In a cryopump's cold head, a displacer works inside a cylinder that links a copper station at 80 K to one below 20 K, where only about 5 W of cooling is available. Taking the floor of the colder station as zero, the cylinder stands in a 31.83 mm socket 22 mm deep, and its other end fills a 10 mm deep socket of the same diameter that stops it at 140 mm. A 29.8 mm displacer with a sprung PTFE seal for a 30 mm bore makes 43 million double strokes of 25 mm in 10,000 hours, the seal running between 108 and 138 mm; helium inside reaches 2.5 MPa, high vacuum surrounds the outside, both end joints must be leak-tight, and the yearly need is 300.

The cylinder must hold pressure yet carry little heat into the 20 K station, so it is 304 stainless with a thin wall. Drawn tube is bored and turned to 31.75 mm outside, which leaves 0.04 mm all round for vacuum brazing.

Between the sockets are 108 mm of free tube with a 0.875 mm wall. At a mean conductivity of about 5.4 W/mK it leaks 5.4 × 8.5e-5 × 60 / 0.108 = 0.25 W, a twentieth of the cooling available.

The 30 mm bore is honed after brazing, when the cold end is already closed. A hone can't finish a bore up to a floor, so the last 11 mm are relieved to 30.2 mm. The wall there is 0.775 mm, and hoop stress is 2.5 × 30.2 / 1.55 = 49 MPa even without help from the copper socket round it. The seal never travels that far down. A 0.5 mm chamfer at the open end leads it in.

The model, in FreeCAD:

```python
"""Second tube."""

import FreeCAD as App
import Part
from FreeCAD import Vector

STATION1_Z = 250
FLOOR1 = 12
BORE2 = 30
TUBE2 = 31.75
STATION2_Z = 112
FLOOR2 = 8
LIP_H = 2
RUN_OUT, RUN_OUT_L = 0.2, 10  # the bore is wider at its blind end, for the hone
TUBE2_L = STATION1_Z + FLOOR1 - LIP_H - STATION2_Z - FLOOR2


def rod(d, z0, z1):
    return Part.makeCylinder(d / 2, z1 - z0, Vector(0, 0, z0))


def rims(piece, d, z):
    """The round edges at (diameter, z)."""
    return [
        e for e in piece.Edges
        if isinstance(e.Curve, Part.Circle)
        and abs(2 * e.Curve.Radius - d) < 0.25
        and abs(e.Curve.Center.z - z) < 0.01
    ]


inner = BORE2
outer = TUBE2
length = TUBE2_L
stock = 0

tube = rod(outer, 0, length)
tube = tube.cut(rod(inner - 2 * stock, 0, length))
tube = tube.cut(rod(inner + RUN_OUT, 0, RUN_OUT_L))
tube = tube.cut(Part.makeCone((inner + RUN_OUT) / 2, (inner - RUN_OUT) / 2, 2, Vector(0, 0, RUN_OUT_L)))
tube = tube.makeChamfer(0.5 + stock, rims(tube, inner, length))  # leads the seal in

result = tube
Part.show(result)
```
